This is the stiff member of a garden shears' handle, between the blade's tang and the hand grip; two go into each tool, 200,000 a year. Positions run back along the handle from its datum. The part starts against the neck's shoulder at 3 mm and ends in the grip at 221 mm. Inside it, a plastic plug holds a 21 × 3 mm tang, needs at least 2 mm all round it, and bears at 17.5 and 72.5 mm.

A 5 mm rivet passes through the handle's flat faces at 48 mm. At 22.5 mm, on the side facing the other handle, a 6 mm round catch on a collar must drop 0.8 mm into the part. The grip outside is 35 × 23 mm and needs 3 mm of wall. The hand pushes toward the other handle with 200 N at 179 mm. It is used wet and stored damp.

The tang is wide and flat, and so is the space inside the grip, so a flat-oval section fits both: 28 × 16 mm with a 1.2 mm wall. It leaves 3.5 mm for the grip all round. Its width lies in the direction of the push, where its section modulus is about 504 mm³: 200 × 106.5 / 504 = 42 MPa at the rear of the plug, well below the 235 MPa of plain S235.

That allows stock welded tube, sawn to 218 mm, drilled in a jig and powder coated, with no tool for the section. Holes are drilled before coating, so they have room for it: 5.4 mm for the rivet and 6.8 mm for the catch. The catch hole goes through both narrow sides, so the tube can be fitted either way up. It lies close to the plug's front bearing, where the tube carries little bending.

CAD program (CadQuery, mm):

```python
"""Tube."""

import cadquery as cq

TUBE_W, TUBE_L = 28, 218
TUBE_H, TUBE_WALL = 16, 1.2
RIVET_X = -48
TUBE_HOLE = 5.4
COLLAR_WALL = 3
CATCH_X = -22.5
CATCH_HOLE = 6.8

tube = (
    cq.Workplane("YZ", origin=(-COLLAR_WALL, 0, 0))
    .slot2D(TUBE_W, TUBE_H)
    .slot2D(TUBE_W - 2 * TUBE_WALL, TUBE_H - 2 * TUBE_WALL)
    .extrude(-TUBE_L)
)

rivet_hole = (
    cq.Workplane("XY")
    .center(RIVET_X, 0)
    .circle(TUBE_HOLE / 2)
    .extrude(TUBE_H, both=True)
)

# through both sides, so the tube fits either way up
catch_hole = (
    cq.Workplane("XZ")
    .center(CATCH_X, 0)
    .circle(CATCH_HOLE / 2)
    .extrude(TUBE_W, both=True)
)

result = tube.cut(rivet_hole).cut(catch_hole)
```
